- Datum: a robot's elbow axis (z, outward) at the arm's middle; x along the forearm.
- The cover closes the outer half of the elbow, from z 0 outward, and swings with the forearm as the elbow bends, but does not twist with it.
- Under it: a metal crank with its outer face at z 44.5 and two M3 threads at x 34, y ±13; a drive 62 mm in diameter about x, from x 51 to 120.
- It swings past the upper arm's round shell, radius 41 mm, which ends at z 34.
- The next cover starts at x 121 and is round there, 68 mm across. It twists with the forearm, up to 160° each way about x, against this one.
- A separate oval lid, 96 × 76 mm, lies on it at z 50, centred on x 10. Its two hooks, 10 mm wide at y ±32, catch under edges at z 40.5.
- A 4 mm cable runs over the crank below the lid.
- Volume: 120 a year.

Two shapes have to merge: a half tube round the forearm drive and an oval cup over the elbow. Sintered PA12 gives both in one piece, with the undercuts for the lid's hooks, and needs no mould at 120 a year.

The half tube has a 2.5 mm wall and ends 68 mm across, flush with the next cover and 0.5 mm clear of the drive. Toward the elbow it is cut back to a radius of 42 mm up to z 35, so it passes the upper arm's shell with 1 mm to spare.

The cup is a ring with a 6 mm wall from z 35 to 50. Its top is open, 92 × 72 mm, for the screwdriver and the cable, and the lid rests on the rim. Two 3 mm shelves inside sit on the crank and take the M3 screws, which the lid then hides. Two ledges, 2 mm thick with their undersides at z 40.5, hold the hooks.

CAD program (CadQuery, mm):

```python
"""Elbow outer cover."""

import math
import cadquery as cq

LEFT, RIGHT = -1, 1
SIDES = (LEFT, RIGHT)
WALL = 2.5  # covers


def section(x, half, top, n, mid):
    """The outline across X at x: half to either side at height mid, and up to top. n: 2 an ellipse, 3 full, 6 nearly square."""
    high = top - mid
    turns = [k * math.pi / 400 for k in range(401)]
    rise = [abs(math.sin(t)) ** (2 / n) if 0 < k < 400 else 0 for k, t in enumerate(turns)]
    fine = [cq.Vector(x, half * math.copysign(abs(math.cos(t)) ** (2 / n), math.cos(t)), mid + high * r) for t, r in zip(turns, rise)]
    run = [0]
    for a, b in zip(fine, fine[1:]):
        run.append(run[-1] + (b - a).Length)
    points = [fine[0]]
    for k in range(1, 12):
        s = run[-1] * k / 12
        i = sum(r <= s for r in run) - 1
        points.append(fine[i] + (fine[i + 1] - fine[i]) * ((s - run[i]) / (run[i + 1] - run[i])))
    points.append(fine[-1])
    ways = [cq.Vector(0, 0, way * run[-1] / 12) for way in (1, -1)]
    arch = cq.Edge.makeSpline(points, tangents=ways, parameters=list(range(13)), scale=False)
    base = cq.Edge.makeLine(cq.Vector(x, -half, mid), cq.Vector(x, half, mid))
    return cq.Wire.assembleEdges([arch, base])


def even(rows, count=20):
    """Rows at even steps, on curves that pass through the given ones and never overshoot them: a loft through uneven sections bulges."""
    steps = [math.hypot(b[0] - a[0], max(abs(v - u) for u, v in zip(a[1:3], b[1:3]))) for a, b in zip(rows, rows[1:])]
    rates = [[(v - u) / h for u, v in zip(a, b)] for a, b, h in zip(rows, rows[1:], steps)]
    slopes = [rates[0], *([2 * p * q / (p + q) if p * q > 0 else 0 for p, q in zip(a, b)] for a, b in zip(rates, rates[1:])), rates[-1]]
    out = []
    for i in range(count):
        s, k = i * sum(steps) / (count - 1), 0
        while k < len(steps) - 1 and s > steps[k]:
            s, k = s - steps[k], k + 1
        t, h = s / steps[k], steps[k]
        out.append([
            (1 + 2 * t) * (1 - t) ** 2 * a + t * (1 - t) ** 2 * h * p + t * t * (3 - 2 * t) * b + t * t * (t - 1) * h * q
            for a, b, p, q in zip(rows[k], rows[k + 1], slopes[k], slopes[k + 1])
        ])
    return out


def body(rows, wall=0.0, past=1.0):
    """A smooth half solid along X through rows (x, half width, top, n), flat below.
    With wall: the room inside, which runs past both open ends and reaches 1 below the flat side."""
    mid = 0
    if wall:
        inner = []
        for k, (x, half, top, n) in enumerate(rows):
            a, b = rows[max(k - 1, 0)], rows[min(k + 1, len(rows) - 1)]
            slope = (b[2] - a[2]) / (b[0] - a[0])
            inner.append((x, half - wall, top - wall * math.hypot(1, slope), n))
        inner[0] = (inner[0][0] - past, *inner[0][1:])
        inner[-1] = (inner[-1][0] + past, *inner[-1][1:])
        rows, mid = inner, -1
    return cq.Workplane(obj=cq.Solid.makeLoft([section(*r, mid) for r in even(rows)]))


CLEAR = {3: 3.4}
COVER_GRIP = 3


def block(x, y, z):
    """A box between pairs of coordinates."""
    return cq.Workplane("XY", origin=(sum(x) / 2, sum(y) / 2, sum(z) / 2)).box(abs(x[1] - x[0]), abs(y[1] - y[0]), abs(z[1] - z[0]))


ELBOW_ROWS = [(27, 34, 48.5, 5), (58, 34, 49, 4.5), (90, 34, 41, 2.5), (120, 34, 34, 2)]
ARM_OUT = 8  # height of the output face
BEAM_HALF = 27
ELBOW_FACE = BEAM_HALF
BARREL_R = 41
CRANK_Z = (ELBOW_FACE + ARM_OUT, 44.5)
CUP_X = 10
CUP = (52, 42)
CUP_TOP = 50
CUP_SCREWS = (34, 13)
CATCH_Y = 32
CATCH_Z = 40.5
CATCH_W = 10


def make_elbow_outer_cover():
    room = (
        body(ELBOW_ROWS, WALL)
        .cut(block((-150, 150), (-100, 100), (CUP_TOP - 4.5, CUP_TOP + 50)))
        .union(
            cq.Workplane("XY", origin=(CUP_X, 0, CRANK_Z[0] - 1))
            .ellipse(CUP[0] - 2 * WALL - 1, CUP[1] - 2 * WALL - 1)
            .extrude(CUP_TOP)
        )
    )
    for s in SIDES:  # shelves for the screws, ledges for the cap's catches
        room = room.cut(block((CUP_SCREWS[0] - 5, CUP_SCREWS[0] + 5), (s * (CUP_SCREWS[1] - 5), s * CUP[1]), (CRANK_Z[1], CRANK_Z[1] + COVER_GRIP)))
        room = room.cut(block((CUP_X - CATCH_W, CUP_X + CATCH_W), (s * (CATCH_Y + 0.1), s * CUP[1]), (CATCH_Z, CATCH_Z + 2)))

    cup = (
        cq.Workplane("XY", origin=(CUP_X, 0, CRANK_Z[0]))
        .ellipse(*CUP)
        .extrude(CUP_TOP - CRANK_Z[0])
        .edges(">Z")
        .fillet(3.5)
    )
    barrel = cq.Workplane("XY", origin=(0, 0, -BARREL_R)).circle(BARREL_R + 1).extrude(BARREL_R + CRANK_Z[0])
    screws = (
        cq.Workplane("XY", origin=(0, 0, CRANK_Z[1]))
        .pushPoints([(CUP_SCREWS[0], s * CUP_SCREWS[1]) for s in SIDES])
        .circle(CLEAR[3] / 2)
        .extrude(COVER_GRIP)
    )
    return body(ELBOW_ROWS).cut(barrel).union(cup).cut(room).cut(screws)


result = make_elbow_outer_cover()
```
